Six small clips hold a hot stove window in its iron door, and this part spreads their pressure round the pane's edge so that the tape seals evenly and the glass isn't loaded at points. The pane is 434 mm wide and 249 mm high, with 12 mm corners and a top arched to 900 mm radius. It lies in a recess 2.5 mm larger all round, and the part rests on the tape over its back. The clips are 19 mm wide and reach 8 mm inside the pane's edge, three along the top and three along the bottom, at the centre line and 150 mm to each side. The window starts 11 mm inside the pane's edge at the sides, 8 mm at the bottom and 13 mm at the top. Iron and part expand differently. Sets for 2,000 doors a year are needed.

A closed ring would waste the sheet inside it, so the frame is made as two C-shaped halves that nest when cut. The pane is symmetrical, so one shape serves both sides when turned over: 4,000 a year.

Each half stops 1 mm short of the centre line. The 2 mm gap between them lies under the middle clips, which press on both ends at once. The outer clips hold each half at 150 mm.

The strip is 9.5 mm wide. It starts 0.5 mm outside the pane, which leaves 2 mm to the recess for expansion and casting tolerance, and ends 9 mm inside it. At the bottom, 1 mm therefore shows in the window. The material is 1 mm DC01, thin enough to follow the tape. It is laser-cut, flat and painted with stove paint.

The model, in FreeCAD:

```python
"""Glass frame."""

import math

import FreeCAD as App
import Part
from FreeCAD import Vector

DOOR_Z, ARCH_R = 292, 900
GLASS = (217, -105, 144, 12)
FRAME_T = 1
HINGE_X = 276


def arch(outline, inset=0):
    half, bottom, crown, corner = outline
    x, z = half - inset, bottom + inset
    shoulder = crown - ARCH_R + math.sqrt((ARCH_R - inset) ** 2 - x**2)
    y = -FRAME_T / 2
    left, right = Vector(-x, y, shoulder), Vector(x, y, shoulder)
    sides = Part.makePolygon([left, Vector(-x, y, z), Vector(x, y, z), right])
    top = Part.Arc(right, Vector(0, y, crown - inset), left).toShape()
    face = Part.Face(Part.Wire(sides.Edges + [top]))
    solid = face.extrude(Vector(0, FRAME_T, 0))
    corners = [
        e for e in solid.Edges if abs(e.tangentAt(e.FirstParameter).y) > 0.99
    ]
    return solid.makeFillet(corner - inset, corners)


door_half = Part.makeBox(
    HINGE_X - 1, FRAME_T, 2 * DOOR_Z, Vector(1, -FRAME_T / 2, -DOOR_Z)
)

frame = (
    arch(GLASS, -0.5)  # 2 clear of the cast seat
    .cut(arch(GLASS, 9))
    .common(door_half)
)

result = frame
Part.show(result)
```
